On three sides of a mower's cutting deck a wall has to close the bay between two corner walls and stop stones thrown by the blade. Measured from the blade's axis and the ground, with the deck at its lowest, the blade's tips pass 400 mm out at 60 mm height, the deck top's underside is at 221 mm with a curved edge 482 mm out at the middle and 448 mm at 202 mm to either side, and the corner walls' inner faces are 398 mm apart. Outside, an 18 mm guard rail crosses 520 mm out at 205 mm height; the wall may come down to 50 mm above the ground, in wet clippings, and 600 are needed a year.

An upright wall can't have its foot far out and still pass the guard rail, whose inner side is 511 mm from the axis. So the wall leans in by 14°: its foot stands 525 mm out at the middle, its top meets the deck's edge at 482, and at the rail's height it is about 25 mm clear.

It is one sheet of 3 mm S235, like a piece of a cylinder of 620 mm radius. The curve follows the deck's edge and makes the sheet stiffer against stones than a flat one. A single curve can be rolled, so 600 a year need no press tool.

The blank is laser-cut so that, once rolled, its sides stand upright 398 mm apart and its foot lies level 50 mm above the ground. The edges then meet walls and deck top for welding without trimming.

The model, in FreeCAD:

```python
"""Bay front."""

import math
import FreeCAD as App
import Part
from FreeCAD import Vector


def sin(angle):
    return math.sin(math.radians(angle))


def cos(angle):
    return math.cos(math.radians(angle))


DECK_LOW, DECK_Z, DECK_T, DECK_TOP_T = 50, 225, 3, 4
DECK_UNDER = DECK_Z - DECK_TOP_T
BAY_HALF = 202
# a rolled sheet that leans in: out is its distance from the centre at the foot
out, foot, top, half, lean, radius, thick = 525, DECK_LOW, DECK_UNDER, BAY_HALF - DECK_T, 14, 620, DECK_T

# the axis that the front is rolled about
inward = Vector(0, cos(lean), -sin(lean))
axis = Vector(0, sin(lean), cos(lean))
origin = Vector(0, -out, foot) + inward * radius
side = math.degrees(math.asin(half / radius))


def at(r, angle, height):
    """A point at a radius, an angle from the middle of the sheet and a height along the axis."""
    return origin + Vector(r * sin(angle), 0, 0) - inward * (r * cos(angle)) + axis * height


def above(z):
    """All above the edge of the sheet that is level at z on its outer face; the edge is square to the sheet."""
    count = 40
    reach = side + 3
    angles = [-reach + 2 * reach * i / count for i in range(count + 1)]
    heights = [(z - foot + radius * sin(lean) * (1 - cos(a))) / cos(lean) for a in angles]
    edges = []
    for r in (radius - thick - 10, radius + 10):
        curve = Part.BSplineCurve()
        curve.interpolate(Points=[at(r, a, h) for a, h in zip(angles, heights)], Parameters=angles)
        edges.append(curve.toShape())
    return Part.makeRuledSurface(edges[0], edges[1]).extrude(axis * 400)


# the rolled sheet, longer than needed, with its sides square to the roll
inner = radius - thick
profile = Part.Wire([
    Part.Arc(at(radius, -side, -100), at(radius, 0, -100), at(radius, side, -100)).toShape(),
    Part.LineSegment(at(radius, side, -100), at(inner, side, -100)).toShape(),
    Part.Arc(at(inner, side, -100), at(inner, 0, -100), at(inner, -side, -100)).toShape(),
    Part.LineSegment(at(inner, -side, -100), at(radius, -side, -100)).toShape(),
])
sheet = Part.Face(profile).extrude(axis * 400)

# trimmed at the foot and the top
sheet = sheet.common(above(foot)).cut(above(top))

result = sheet
Part.show(result)
```
